A balancing cylinder pulls on a robot's lower arm with up to 52 kN, through a spherical bearing in its rod eye, and this pin joins the two. Counted inward from the arm's outer seat face, a 40 mm bore runs through one cheek to 43.5, crosses a gap to 86.5 and goes on in the second cheek to 112, where an M12 thread, 22 deep, continues on the same axis. The bearing's ring, 40 in bore and 28 wide, is centred at 65 and swings on its own sphere, so the pin stands still; the recess round the seat is 76 across, the pin must come out for service in a dusty hall, and 300 a year are needed.

Suppose the cheeks hold the pin only at the middle of their bearing lengths. Then 52 kN bends it with about 790 N m. A 40 mm pin with a 13.5 hole has a section modulus of 6,200 mm³, so the stress is 128 MPa: moderate for quenched and tempered 42CrMo4.

The hole is for one long M12 screw, which reaches the thread behind the bore and keeps the pin in. Its head lies sunk in the pin's own head, 56 across and 14 thick, which stops on the seat and fits the recess.

With a plain counterbore the pin would have nothing to be pulled out by: its bore is blind, its head lies flat on the seat, and dust or rust can bind the shank. So the counterbore is tapped M22 x 1.5, 10 deep, and its 20.5 mm core lets the screw's 18 mm head pass. With the arm propped, the cylinder's pressure let off and the M12 screw out, a threaded rod there, with its nut on a thick plate across a tube that stands on the seat round the head, draws the pin.

The shank is 110 long, 2 less than the bore, so the head always seats first. It is turned from tempered bar and ground to 39.97, which lets it slide through both cheeks and the bearing by hand. Blackening leaves that fit alone and gives light protection from rust.

The model, in CadQuery:

```python
"""Balancer pin. z = 0 is the arm's seat face, under the pin's head; the shank runs inward, toward -z."""

import cadquery as cq

CLEAR = {12: 13.5}
PIN_D, PIN_LENGTH, PIN_HEAD = 40, 110, (56, 14)

PULL_THREAD, PULL_CORE = (22, 10), 20.5  # M22 x 1.5 in the head, to draw the pin: diameter, depth; its core also sinks the screw's head
PULL_END = PIN_HEAD[1] - PULL_THREAD[1]

chamfer = 0.8
core_chamfer = 0.2  # on the small step between core and thread

shank_r, head_r = (PIN_D - 0.03) / 2, PIN_HEAD[0] / 2
bore_r, core_r, thread_r = CLEAR[12] / 2, PULL_CORE / 2, PULL_THREAD[0] / 2
z0, z1 = -PIN_LENGTH, PIN_HEAD[1]

# radius and z, with a lead-in on every edge that stands out
outside = [
    (shank_r - chamfer, z0),
    (shank_r, z0 + chamfer),
    (shank_r, 0),
    (head_r - chamfer, 0),
    (head_r, chamfer),
    (head_r, z1 - chamfer),
    (head_r - chamfer, z1),
]
inside = [
    (bore_r + chamfer, z0),
    (bore_r, z0 + chamfer),
    (bore_r, 1 - chamfer),
    (bore_r + chamfer, 1),
    (core_r, 1),
    (core_r, PULL_END - core_chamfer),
    (core_r + core_chamfer, PULL_END),
    (thread_r, PULL_END),  # the thread is drawn plain, at its full diameter
    (thread_r, z1 - chamfer),
    (thread_r + chamfer, z1),
]

result = (
    cq.Workplane("XZ")
    .polyline(outside + inside[::-1])
    .close()
    .revolve(360, (0, 0, 0), (0, 1, 0))
)
```
